Two flat links, one on each side, carry a robot's forearm from the elbow. The same piece should fit both sides; with two arms that makes 160 a year.

Origin on the elbow's axis, z up the hanging arm, y across it. The links sit against the ends of an 8 mm steel pin, tapped M4, whose end faces are 44 mm apart. On one side the link also holds a pressed-in crank pin of 6.03 mm diameter, at y = z = 10.6 mm. The push rod acts on this pin 2.2 mm inward of the link's inner face. At the other end they clasp a plastic wrist block, 44 mm wide, which takes 2.9 mm tapping screws at y ±6, z −160; its top is at z = −152 and the shell's floor is at −181. A clutch limits the elbow to 1.6 N m, which arrives at the crank pin as up to 151 N, at the ends of its swing. A cap of 61 mm diameter will hide the upper end. The links may be 3.3 mm thick at most, and show when the cap is off.

With all its interfaces in one plane, this is a flat plate: 3 mm aluminium, cut by laser. The strip is 22 mm wide. Even if one link took the whole 1.6 N m, its section modulus of 242 mm³ gives under 7 MPa.

The upper end is a disc of 42 mm diameter. That puts 3 mm of metal outside the crank pin's hole and still leaves the cap a wide rim. The 151 N on a hole of 6 × 3 mm is 8 MPa, but it acts 3.7 mm from the plate's middle and so tilts the pin: these 559 N mm add 6 × 559 / (6 × 3²) = 62 MPa at the hole's edges. The sum of 70 MPa is still well under the 240 MPa or so at which the plate's 6061-T6 yields.

The crank hole is reamed to 6 mm in a jig, so the 6.03 mm pin presses in. Every link has it, though only one side uses it, because one piece for both sides can't be mixed up. A 4.5 mm hole takes the M4 screw into the elbow pin, and two 3.2 mm holes take the wrist screws. The strip ends at z = −168, above the shell's floor. Black anodising protects the surface.

CAD program (build123d, mm):

```python
"""Forearm link."""

import math
from collections import namedtuple
from build123d import *

X = Vector(1, 0, 0)
PITCH = {2.5: 0.45, 3: 0.5, 4: 0.7, 5: 0.8, 6: 1, 8: 1.25, 10: 1.5}
CLEAR = {2.5: 2.9, 3: 3.4, 4: 4.5, 5: 5.5, 6: 6.6, 8: 9, 10: 11}
SINK = 2.24  # the head of ISO 10642, in diameters
Holes = namedtuple("Holes", "kind d points way depth through", defaults=[True])  # kind: drill, ream, tap, or sink for a countersunk screw of that size; they start at points and run along way


def grid(xs, ys, zs):
    return [Vector(x, y, z) for x in xs for y in ys for z in zs]


def pm(size, middle=0):
    return middle - size, middle + size


CRANK = 15
LINK_T = 3
CRANK_AT = Vector(0, CRANK, 0).rotate(Axis.X, 45)
WRIST_SCREWS = grid([0], pm(6), [-160])


def polygon(points):
    """A face with corners (u, v) or (u, v, radius)."""
    edges, ends = [], []
    for before, corner, after in zip(points[-1:] + points[:-1], points, points[1:] + points[:1]):
        p = Vector(*corner[:2])
        if len(corner) == 2:
            ends.append((p, p))
            continue
        a, b = (Vector(*before[:2]) - p).normalized(), (Vector(*after[:2]) - p).normalized()
        half = math.radians(a.get_angle(b)) / 2
        ends.append((p + a * corner[2] / math.tan(half), p + b * corner[2] / math.tan(half)))
        edges.append(Edge.make_three_point_arc(ends[-1][0], p + (a + b).normalized() * corner[2] * (1 / math.sin(half) - 1), ends[-1][1]))
    edges += [Edge.make_line(a[1], b[0]) for a, b in zip(ends, ends[1:] + ends[:1]) if (a[1] - b[0]).length > 1e-6]
    face = Face(Wire(edges))
    return face if face.normal_at().Z > 0 else -face


def rod(point, way, d, length):
    return Solid.make_cylinder(d / 2, length, Plane(point, z_dir=way))


def cut(*solids):
    add(list(solids), mode=Mode.SUBTRACT)


def drill(points, way, d, depth):
    cut(*[rod(p, way, d, depth) for p in points])


def bore(*tables):
    """Machined holes. A blind thread is drilled three pitches deeper, and a blind reamed hole ends in the drill's point."""
    for h in tables:
        drill(h.points, h.way, CLEAR[h.d] if h.kind == "sink" else h.d, h.depth)
        if h.kind == "sink":
            lead_in(h.points, h.way, h.d, (SINK - 1) * h.d / 2)
        if h.kind == "tap" and not h.through:
            drill(h.points, h.way, h.d - PITCH[h.d], h.depth + 3 * PITCH[h.d])
        if h.kind == "ream" and not h.through:
            cut(*[Solid.make_cone(h.d / 2 - 0.1, 0.1, 0.28 * h.d, Plane(p + h.way * h.depth, z_dir=h.way)) for p in h.points])


def lead_in(points, way, d, size=0.6):
    cut(*[Solid.make_cone(d / 2 + size, d / 2, size, Plane(p, z_dir=way)) for p in points])


FOREARM_LINK_HOLES = [Holes("ream", 6, [CRANK_AT - X * LINK_T / 2], X, LINK_T)]

with BuildPart() as link:
    with BuildSketch(Plane.YZ):
        Circle(21)
        add(polygon([(-11, 0), (-11, WRIST_SCREWS[0].Z - 8, 3), (11, WRIST_SCREWS[0].Z - 8, 3), (11, 0)]))
        Circle(CLEAR[4] / 2, mode=Mode.SUBTRACT)
        with Locations([(p.Y, p.Z) for p in WRIST_SCREWS]):
            Circle(1.6, mode=Mode.SUBTRACT)
    extrude(amount=LINK_T / 2, both=True)
    bore(*FOREARM_LINK_HOLES)

result = link.part
```
